The moving table of a lead screw slide carries 10 kg and 100 N of thrust, 435 N in a jam. Heights are from the screw's axis. A nut enters from the motor side: flange 22 x 3.5, barrel 15.96 x 11, with a 90 degree dimple on top, 4.85 mm behind the flange's bearing face, for an M5 cone point screw. Flange and 0.5 mm land must stand out 1 mm.

Below hang two roller carriers, 52 long, 20 wide and 19 high with R5.5 corners, centred 25.5 mm to each side, tops 4.5 up; one is fixed, the other adjustable from outside by 0.4 mm each way. Each has M3 threads 20 mm fore and aft, at 20 and 30 mm out. Load plates use the 40 mm square among these. The beam's top is 14 mm down, an end plate's 13 up, the room 90 wide; 1,500 a year.

Everything hangs from one block, so I mill it from 6061-T6 bar: 60 long, 80 wide, 27 high. The top is 14.5 mm above the axis and clears the end plate by 1.5; the underside clears the beam by the same.

Two pockets, 53 x 20.8 and 17 deep, take the carriers. One is shifted so that its carrier lies against the outer wall. On the other side two M3 set screws, 30 mm apart, push the carrier in. The eight screw holes are 3.8 mm wide, which allows that 0.4 mm of movement, and 10 mm of metal remains above the pockets.

The nut's flange sits in a recess 3 mm deep, and its 0.5 mm land makes up the 1 mm. The barrel's bore is 16 mm. The lock screw's hole is 5 mm behind the flange's seat, 0.15 further than the dimple, so the cone draws the flange home as well as stopping the nut from turning.

CAD program (CadQuery, mm):

```python
"""Carriage."""

import cadquery as cq

CBORE_D = {3: 6.5, 5: 10}
ROD_Z = 15.5
AXIS_Z = 34
FLANGE_T = 3.5
FLANGE_PROUD = 0.5
NUT_SEAT_D = 16
CARRIAGE_L, CARRIAGE_W, CARRIAGE_H = 60, 80, 27
TABLE = 14.5  # above the screw's axis: a load passes over the bearing plate
UNDERSIDE = TABLE - CARRIAGE_H
HOLE_PITCH, ROLLER_SPAN, TOP_SINK = 40, 60, 4
LOCK_X, LOCK_D, LOCK_MOUTH_D = 8 - CARRIAGE_L / 2, 5, 6
PASSAGE_D, RECESS_D, NUT_SEAT_L = 13.5, 22.5, 16
TOP_HOLES = [(i * HOLE_PITCH / 2, j * span / 2) for j in (1, -1) for span in (HOLE_PITCH, ROLLER_SPAN) for i in (-j, j)]
HUB_W = 8
CARRIER_L, CARRIER_W, CARRIER_H, CARRIER_CORNER, CARRIER_Y, CARRIER_Z = 52, 20, 19, 5.5, 25.5, ROD_Z + HUB_W / 2
REBATE_H = AXIS_Z + UNDERSIDE - CARRIER_Z
TAKE_UP = 0.4  # each way: two set screws push the far carrier in; the near one lies against its pocket's wall
TOP_HOLE_D = 3 + 2 * TAKE_UP
POCKET_L, POCKET_W, POCKET_H, POCKET_R = CARRIER_L + 1, CARRIER_W + 2 * TAKE_UP, CARRIER_H - REBATE_H, CARRIER_CORNER
POCKETS = [(0, CARRIER_Y), (0, TAKE_UP - CARRIER_Y)]
PRELOAD_PITCH = 30
PRELOAD_Z = UNDERSIDE + 4
PRELOAD_XS = (-PRELOAD_PITCH / 2, PRELOAD_PITCH / 2)

top = cq.Workplane("XY", origin=(0, 0, TABLE))
nut_end = cq.Workplane("ZY", origin=(-CARRIAGE_L / 2, 0, 0))
preload_side = cq.Workplane("ZX", origin=(0, CARRIAGE_W / 2, PRELOAD_Z))

pockets = (
    cq.Workplane("XY", origin=(0, 0, UNDERSIDE))
    .pushPoints(POCKETS)
    .rect(POCKET_L, POCKET_W)
    .extrude(POCKET_H)
    .edges("|Z")
    .fillet(POCKET_R)
)

carriage = (
    cq.Workplane("XY", origin=(0, 0, UNDERSIDE))
    .box(CARRIAGE_L, CARRIAGE_W, CARRIAGE_H, centered=(True, True, False))
    .copyWorkplane(top)
    .pushPoints(TOP_HOLES)  # longer screws in the inner four also hold the load
    .cboreHole(TOP_HOLE_D, CBORE_D[3], TOP_SINK)
    .copyWorkplane(top)
    .pushPoints([(LOCK_X, 0)])
    .cskHole(LOCK_D, LOCK_MOUTH_D, 90, depth=TABLE)
    .copyWorkplane(nut_end)
    .pushPoints([(0, 0)])
    .cboreHole(PASSAGE_D, NUT_SEAT_D, NUT_SEAT_L)
    .copyWorkplane(nut_end)
    .pushPoints([(0, 0)])
    .hole(RECESS_D, FLANGE_T - FLANGE_PROUD)
    .cut(pockets)
    .copyWorkplane(preload_side)
    .pushPoints([(0, x) for x in PRELOAD_XS])
    .hole(3, CARRIAGE_W / 2 - CARRIER_Y)
)

result = carriage
```
